- Job: half the insulating housing of an indoor 0.72 kV current transformer; a second half closes it at the seam.
- Datum (mm): x from centreline, y from base, z from seam. Features at ±x are paired.
- Coil: 55.8 diameter, to z 12.4, centred at y 33.
- Line bush: 15.8 diameter, same centre, ending at z 20.5.
- Its strap: 2 thick, outer face at z 15.5; edges x ±12 at y 3.5–11.9 and ±10.5 at y 59.6–68, then ±5 to y 75. Each end pushes sideways with 410 N.
- Terminal plates: x ±19.6, y 65.8–67.8, 12 wide to z 13, then 9.2 wide to z 14.8. A sleeved lead, 2 thick, comes up to each from the coil at the seam. Clamps above, 9.6 wide and also to z 14.8, must stop at y 72.25. Wires to 4 mm² enter from the face.
- Covers: 1.8 pivots at x ±12.5, y 75.6; catch nibs, 2.2 wide, at x ±27.4, y 73.3, reaching z 15.2.
- Bracket slots: 13.2 x 1.9 at x ±22, y 3.1.
- Sealing wire: 1.5, at x ±28.6, y 66.
- 120 °C, V-0; 120,000 a year.

Both halves can come from one tool if the seam suits its own twin. So the rim carries a tongue, 0.9 mm wide and 2.4 high, on one part and a rebate on the other. The tongue's root is 0.3 mm too wide for the rebate and melts there in an ultrasonic weld.

PA6-GF30 V0 is stiff enough for the strap's 410 N. That load falls on 2 mm of strap edge over about 6.5 mm of seat, or 32 MPa. The four seats stand 3 mm off the face, with 0.15 mm of play and a lead-in.

Everything opens along the mould's pull: T-slots, funnel-shaped wire windows, rectangular pivot holes and the grooves for the terminal plates. The face is 2 mm thick. Round the bush it rises in a hollow cone with an inner sleeve of 16.1 mm bore, which ends at 20.2 mm, just below the bush's face. Two small lugs over each clamp stop it at its height. The sealing hole is 2.2 mm, through a 2 mm web.

The model, in FreeCAD:

```python
"""Case half."""

import math
import FreeCAD as App
import Part
from FreeCAD import Vector

WIDTH, HEIGHT, FACE, AXIS_H = 62, 78, 17.5, 33
CREASE, SIDE_DRAFT, CROWN_DRAFT = 9, 1, 4  # the sides lean in more beyond the crease
CORNER_R, EDGE_R = 2, 0.9
CONE_R, CONE_TOP_R, CONE_TOP = 15, 8.8, 20.2
LINE_W, GROOVE_DEPTH, RIB_H, RIB_PITCH, RIBS = 1.2, 0.4, 0.1, 8, 5
OUTER_OCTAGON, INNER_OCTAGON = (26.1, 24, 13.9), (18.1, 16.1, 9.4)  # half width, half height, corner cut
RUNNER_X, RUNNER_W, RUNNER_DRAFT = 14, 2, 1.5
SLOT_X, SLOT_Y, SLOT_W, SLOT_H = 22, 3.1, 13.2, 1.9
MOUTH_X, MOUTH_W, MOUTH_FLARE = 19.3, 1.6, 2.2
SLOT_STOP = 1  # web at the seam that a bracket is pushed against
SEAL_X, SEAL_Y, SEAL_D, SEAL_WEB = 28.6, 66, 2.2, 2
NOTCH_X, NOTCH_R, NOTCH_FLARE = 29, 1.6, 15
TERMINAL_X, WINDOW_Y, FUNNEL_DEPTH = 19.6, 69.8, 1.6
WINDOW, FUNNEL = (9.8, 5, 1.2), (14.3, 9, 3.2)  # wide, high, corner radius
PIVOT_X, PIVOT_Y, PIVOT_HOLE = 12.5, 75.6, (2, 2.2)
BRIDGE_X, RECESS, RAMP_Y, RAMP_ANGLE = 7.8, 14.8, 69.3, 28
LEAD_IN_X, LEAD_IN_W, LEAD_IN_H, LEAD_IN_DEPTH = 27.8, 3.2, 3.2, 1.1
WALL, DRAFT, ROOT_R, PLAY = 2, 0.6, 0.6, 0.1  # inside walls
ROOM_X, FLOOR_Y, SHELF_Y, DECK_X, DECK_Y, EAVES = 28.9, 2.6, 6.2, 11.5, 60.4, 1.5  # room for the coil
CHANNEL_W, CHANNEL_Y, CHANNEL_TOP, PASSAGE = 10.2, 62.3, 72.4, 2.6  # room for a terminal and its lead
KEEPER = 2.1, 2, 2.3  # lugs over the clamps
TRACK_Y, TRACK_H, TRACK_PLAY = 66.8, 2.5, 0.25  # grooves for the terminal's wings
TROUGH_Y, STOP_X, STOP_Y, LEDGE_W = 70.8, 13.45, 73.5, 1.3  # the cover shuts on a ledge; open, its tail meets a wall and its top the bridge
TONGUE_W, TONGUE_H, TONGUE_TURN, SHEAR, SHEAR_H = 0.9, 2.4, 50, 0.3, 1  # shear joint for the ultrasonic weld
SEAT_L, SEAT_W, SEAT_H, SEAT_LEAD, SEAT_PLAY = 8.4, 3, 3, 1, 0.15  # four seats that keep the primary strap from turning
INSIDE = FACE - WALL
COVER_W = 29.2
COVER_TOP = 2.6
COVER_T = 1.3
CATCH_X = 14.9
CATCH_W = 2.2
NIB_Z, NIB, NIB_ANGLE = -2.3, 0.6, 50  # it reaches 0.4 into its seat
COVER_UNDER = COVER_TOP - COVER_T
BUSH_D = 15.8
STRAP_FOOT = (12, -29.5)
STRAP_HEAD = (10.5, 35)
PLATE_T = 2
WING_W = 12
WING_L = 26
CLAMP_H = 1.25
CLAMP_LIFT = 3.2  # the screw is then still 1.6 deep in its thread
PLATE_Z = TRACK_Y + PLATE_T / 2


def lean(length, angle):
    return length * math.tan(math.radians(angle))


def both_sides(half):
    """An outline from its right half."""
    return half + [(-x, y) for x, y in reversed(half)]


def octagon(half_width, half_height, cut):
    low, high = AXIS_H - half_height, AXIS_H + half_height
    return both_sides([(half_width - cut, low), (half_width, low + cut), (half_width, high - cut), (half_width - cut, high)])


def rectangle(width, height, x, y):
    """An outline round its centre."""
    left, right, low, high = x - width / 2, x + width / 2, y - height / 2, y + height / 2
    return [(left, low), (right, low), (right, high), (left, high)]


def outset(points, amount):
    """An outline moved out by so much all round, with sharp corners."""
    moved = []
    for (x0, y0), (x, y), (x1, y1) in zip(points[-1:] + points[:-1], points, points[1:] + points[:1]):
        before = Vector(y - y0, x0 - x, 0).normalize()
        after = Vector(y1 - y, x - x1, 0).normalize()
        shift = (before + after) * (amount / (1 + before.dot(after)))
        moved.append((x + shift.x, y + shift.y))
    return moved


def rounded(points, radius, z, count=4):
    """A wire on an outline, with the first so many corners rounded."""
    corners = [Vector(x, y, z) for x, y in points]
    bends = []
    for i, corner in enumerate(corners):
        back = (corners[i - 1] - corner).normalize()
        ahead = (corners[(i + 1) % len(corners)] - corner).normalize()
        half = back.getAngle(ahead) / 2
        r = radius if i < count else 0
        bends.append((corner + back * (r / math.tan(half)),
                      corner + (back + ahead).normalize() * (r / math.sin(half) - r),
                      corner + ahead * (r / math.tan(half))))
    edges = []
    for i, (start, middle, end) in enumerate(bends):
        edges.append(Part.LineSegment(bends[i - 1][2], start).toShape())
        if i < count:
            edges.append(Part.Arc(start, middle, end).toShape())
    return Part.Wire(edges)


def prism(points, height, z=0):
    corners = [Vector(x, y, z) for x, y in points]
    return Part.Face(Part.makePolygon(corners + corners[:1])).extrude(Vector(0, 0, height))


def drafted(points, height, angle, z=0):
    """A prism whose sides lean in; they turn round its inner corners as cones."""
    inset, rise = lean(height, angle), Vector(0, 0, height)
    feet = [Vector(x, y, z) for x, y in points]
    starts = [Vector(x, y, z + height) for x, y in outset(points, -inset)]
    ends = list(starts)
    inward = [Vector(0, 0, 1).cross(b - a).normalize() for a, b in zip(feet, feet[1:] + feet[:1])]
    faces, rim = [Part.Face(Part.makePolygon(feet + feet[:1]))], []
    for i, foot in enumerate(feet):
        before, after = inward[i - 1], inward[i]
        if before.cross(after).z < 0:
            starts[i], ends[i] = foot + rise + before * inset, foot + rise + after * inset
            middle = foot + rise + (before + after).normalize() * inset
            rim.append(Part.Arc(starts[i], middle, ends[i]).toShape())
            side = Part.LineSegment(foot, starts[i]).toShape()
            faces.append(side.revolve(foot, Vector(0, 0, -1), math.degrees(before.getAngle(after))))
    for i, foot in enumerate(feet):
        rim.append(Part.LineSegment(ends[i - 1], starts[i]).toShape())
        faces.append(Part.Face(Part.makePolygon([feet[i - 1], foot, starts[i], ends[i - 1], feet[i - 1]])))
    faces.append(Part.Face(Part.Wire(Part.sortEdges(rim)[0])))
    solid = Part.makeSolid(Part.makeShell(faces))
    return Part.makeSolid(Part.makeShell(solid.Faces))  # the solid's own faces all point outward, as a fillet needs


def fillet_top(shape, radius):
    top = max(shape.Faces, key=lambda face: face.CenterOfMass.z)
    return shape.makeFillet(radius, top.Edges)


def with_mirrored(shape):
    return shape.fuse(shape.mirror(Vector(0, 0, 0), Vector(1, 0, 0)))


def case_outline(z, inset):
    return rounded(rectangle(WIDTH - 2 * inset, HEIGHT - 2 * inset, 0, HEIGHT / 2), CORNER_R - inset, z)


def crown(at_crease=0, at_face=0):
    """The case from the crease to the face, standing out by so much at each."""
    first = lean(CREASE, SIDE_DRAFT)
    part = Part.makeLoft([case_outline(CREASE, first - at_crease),
                          case_outline(FACE + at_face, first + lean(FACE - CREASE, CROWN_DRAFT) - at_face)], True, True)
    return fillet_top(part, EDGE_R + at_face)


def case_body():
    """The solid outside of a case half, with its ribs and grooves."""
    skin, rib_tops, groove_floors = crown(), crown(0, RIB_H), crown(-GROOVE_DEPTH, -GROOVE_DEPTH)
    outer, inner = octagon(*OUTER_OCTAGON), octagon(*INNER_OCTAGON)
    field = outset(outer, LINE_W)

    # ribs, from the outer octagon round each side
    ribs = Part.makeCompound([
        Part.makeBox(WIDTH, LINE_W, CONE_TOP, Vector(-WIDTH / 2, AXIS_H + (i - (RIBS - 1) / 2) * RIB_PITCH - LINE_W / 2, 0))
        for i in range(RIBS)])
    ribs = ribs.cut(prism(field, CONE_TOP)).common(rib_tops)

    # grooves: two octagons, between two lines that run round to the creases
    outer_ring = prism(field, FACE, CREASE).cut(prism(outer, FACE, CREASE))
    inner_ring = prism(outset(inner, LINE_W), FACE, CREASE).cut(prism(inner, FACE, CREASE))
    lines = [Part.makeBox(WIDTH, LINE_W, FACE, Vector(-WIDTH / 2, y, CREASE))
             for y in (AXIS_H - OUTER_OCTAGON[1] - LINE_W, AXIS_H + OUTER_OCTAGON[1])]
    grooves = outer_ring.fuse(lines + [inner_ring]).cut(groove_floors)

    body = Part.makeLoft([case_outline(0, 0), case_outline(CREASE, lean(CREASE, SIDE_DRAFT))], True, True)
    body = body.fuse([skin, ribs]).removeSplitter().cut(grooves)
    runners = [drafted(rectangle(RUNNER_W, WALL, x, WALL / 2), FACE - EDGE_R / 3, RUNNER_DRAFT)
               for x in (-RUNNER_X, RUNNER_X)]  # runners under the base
    cone = Part.makeCone(CONE_R, CONE_TOP_R, CONE_TOP - FACE, Vector(0, AXIS_H, FACE))
    return body.fuse(runners + [cone]).removeSplitter()


def coil_room():
    slot_wall, bridge_wall = SLOT_X - SLOT_W / 2 - WALL, BRIDGE_X - WALL
    return both_sides([(slot_wall, FLOOR_Y), (slot_wall, SHELF_Y), (ROOM_X, SHELF_Y), (ROOM_X, DECK_Y + EAVES), (ROOM_X - WALL, DECK_Y + EAVES),
                       (ROOM_X - WALL - EAVES, DECK_Y), (DECK_X, DECK_Y), (DECK_X, TROUGH_Y - WALL), (bridge_wall, TROUGH_Y - WALL), (bridge_wall, HEIGHT - WALL)])


def seam_strip(side, width, ends, height, z=0, hollow=True):
    """The inner part of the rim all round the coil room, low on one side and high on the other, so that two like halves interlock."""
    size = HEIGHT + 2 * ends
    reach = [Part.makeBox(size, size, height, Vector(way * side * HEIGHT / 2 - size / 2, TONGUE_TURN - way * HEIGHT / 2 - size / 2, z))
             for way in (1, -1)]
    strip = prism(outset(coil_room(), width), height, z)
    if hollow:
        strip = strip.cut(prism(coil_room(), height, z))
    return strip.common(reach[0].fuse(reach[1]))


def strap_seats():
    """A block with a lead-in on each side of the strap's foot and head; each is backed by a wall."""
    seats = []
    for x, y in (STRAP_FOOT[0], FLOOR_Y), (STRAP_HEAD[0], TROUGH_Y - WALL - SEAT_L):
        left, right, low = x + SEAT_PLAY, x + SEAT_PLAY + SEAT_W, INSIDE - SEAT_H
        profile = [Vector(left + SEAT_LEAD, y, low), Vector(right, y, low), Vector(right, y, INSIDE),
                   Vector(left, y, INSIDE), Vector(left, y, low + SEAT_LEAD)]
        seats.append(Part.Face(Part.makePolygon(profile + profile[:1])).extrude(Vector(0, SEAT_L, 0)))
    return with_mirrored(seats[0].fuse(seats[1]))


def case_room():
    """All that is hollowed out of a case half from the seam."""
    channel_in, channel_out = TERMINAL_X - CHANNEL_W / 2, TERMINAL_X + CHANNEL_W / 2
    ledge_x, ledge_y, end = channel_out + LEDGE_W, PIVOT_Y + COVER_UNDER - lean(RECESS, DRAFT), WIDTH / 2 + WALL
    ramp = [(x, RAMP_Y + lean(WIDTH / 2 - x, RAMP_ANGLE)) for x in (ledge_x, end)]
    rebate = seam_strip(-1, TONGUE_W + PLAY, -SHEAR / 2, TONGUE_H + PLAY, hollow=False)
    nib_top = PIVOT_Y + NIB_Z + lean(COVER_W / 2 + NIB - RECESS, 90 - NIB_ANGLE)

    room = fillet_top(drafted(coil_room(), INSIDE, DRAFT), ROOT_R).cut(strap_seats())
    # the cone is hollow round a sleeve for the bush
    centre = Vector(0, AXIS_H, INSIDE)
    hollow = Part.makeCone(CONE_R - WALL / 4, CONE_TOP_R - WALL / 4, CONE_TOP - FACE, centre)
    hollow = hollow.cut(Part.makeCylinder(BUSH_D / 2 + WALL, CONE_TOP - FACE, centre))
    # its lead-in
    lead_in = Part.makeCone(BUSH_D / 2 + SEAT_PLAY + ROOT_R, BUSH_D / 2 + SEAT_PLAY, ROOT_R, centre)
    room = room.fuse([hollow, lead_in])

    # trough for the cover's tail, its stop, the ledge that it shuts on, finger recess
    trough = drafted([(BRIDGE_X, TROUGH_Y), (STOP_X, TROUGH_Y), (STOP_X, STOP_Y), (channel_in, STOP_Y), (channel_in, TROUGH_Y), (channel_out, TROUGH_Y),
                      (channel_out, ledge_y), (ledge_x, ledge_y), *ramp, (end, HEIGHT + WALL), (BRIDGE_X, HEIGHT + WALL)], RECESS, DRAFT)
    # terminal channel
    channel = drafted(rectangle(CHANNEL_W, CHANNEL_TOP - CHANNEL_Y, TERMINAL_X, (CHANNEL_Y + CHANNEL_TOP) / 2), INSIDE, DRAFT)
    # they stop the clamp before its screw runs out
    keepers = [Part.makeBox(*KEEPER, Vector(x, PLATE_Z + CLAMP_H + CLAMP_LIFT, INSIDE - KEEPER[2]))
               for x in (channel_in, channel_out - KEEPER[0])]
    track = drafted(rectangle(WING_W + 2 * TRACK_PLAY, TRACK_H, TERMINAL_X, TRACK_Y), WING_L / 2 + TRACK_PLAY, DRAFT)
    # passage for the lead, through deck and tongue
    passage = Part.makeBox(PASSAGE, 2 * WALL, 2 * TONGUE_H,
                           Vector(TERMINAL_X - PASSAGE / 2, CHANNEL_Y - WALL, PASSAGE / 2 - 2 * TONGUE_H))
    # way in for the cover's nib
    profile = [Vector(LEAD_IN_X - LEAD_IN_W / 2, HEIGHT + y, RECESS + z)
               for y, z in ((0, 0), (0, LEAD_IN_DEPTH), (-LEAD_IN_H / 2, LEAD_IN_DEPTH), (-LEAD_IN_H, 0))]
    way_in = Part.Face(Part.makePolygon(profile + profile[:1])).extrude(Vector(LEAD_IN_W, 0, 0))
    # its seat
    seat_w = CATCH_W + 4 * PLAY
    nib_seat = Part.makeBox(seat_w, 2 * NIB, NIB, Vector(PIVOT_X + CATCH_X - seat_w / 2, nib_top - 2 * NIB, RECESS))
    fittings = trough.fuse(channel).cut(keepers).fuse([track, passage, way_in, nib_seat])
    return room.fuse([with_mirrored(fittings), rebate]).removeSplitter()


body, room = case_body(), case_room()
tongue = seam_strip(1, TONGUE_W, -SHEAR / 2 - PLAY, TONGUE_H, -TONGUE_H)  # its tip finds the rebate
# its root is wider and longer than the rebate, and melts there and on the other tongue's ends: the weld runs on unbroken
weld_step = seam_strip(1, TONGUE_W + PLAY + SHEAR, SHEAR / 2, SHEAR_H, -SHEAR_H)

# T-slot
slot = drafted(rectangle(SLOT_W, SLOT_H, SLOT_X, SLOT_Y), CONE_TOP, -DRAFT, SLOT_STOP)
# its mouth runs right through; the outer side is flared
lips, narrow, wide = SLOT_Y - SLOT_H / 2, MOUTH_X + MOUTH_W, MOUTH_X + MOUTH_W + MOUTH_FLARE
mouth = drafted([(MOUTH_X, lips - MOUTH_FLARE), (narrow, lips - MOUTH_FLARE), (wide, lips), (wide, SLOT_Y), (MOUTH_X, SLOT_Y)], CONE_TOP, -DRAFT)
# notch and hole for a sealing wire
notch_in, notch_out = NOTCH_X - NOTCH_R, NOTCH_X - NOTCH_R + 2 * WALL
flare, spread = NOTCH_R + lean(2 * WALL, NOTCH_FLARE), lean(FACE, DRAFT)
outline = [(notch_in, SEAL_Y + NOTCH_R), (notch_in, SEAL_Y - NOTCH_R), (notch_out, SEAL_Y - flare), (notch_out, SEAL_Y + flare)]
notch = Part.makeLoft([rounded(outline, NOTCH_R, SEAL_WEB, 2),
                       rounded(outset(outline, spread), NOTCH_R + spread, SEAL_WEB + FACE, 2)], True, True)
seal_hole = Part.makeCylinder(SEAL_D / 2, SEAL_WEB, Vector(SEAL_X, SEAL_Y, 0))
# wire window
window = Part.makeLoft([rounded(rectangle(width, height, TERMINAL_X, WINDOW_Y), radius, z)
                        for z, (width, height, radius) in ((INSIDE, WINDOW), (FACE - FUNNEL_DEPTH, WINDOW), (FACE, FUNNEL))], True, True)
pivot_hole = Part.makeBox(*PIVOT_HOLE, FACE - RECESS, Vector(PIVOT_X - PIVOT_HOLE[0] / 2, PIVOT_Y - PIVOT_HOLE[1] / 2, RECESS))
openings = with_mirrored(slot.fuse([mouth, notch, seal_hole, window, pivot_hole]))
bush_hole = Part.makeCylinder(BUSH_D / 2 + SEAT_PLAY, CONE_TOP - INSIDE, Vector(0, AXIS_H, INSIDE))

case = body.fuse([tongue, weld_step]).removeSplitter()
case = case.cut([room, openings, bush_hole]).removeSplitter()

result = case
Part.show(result)
```
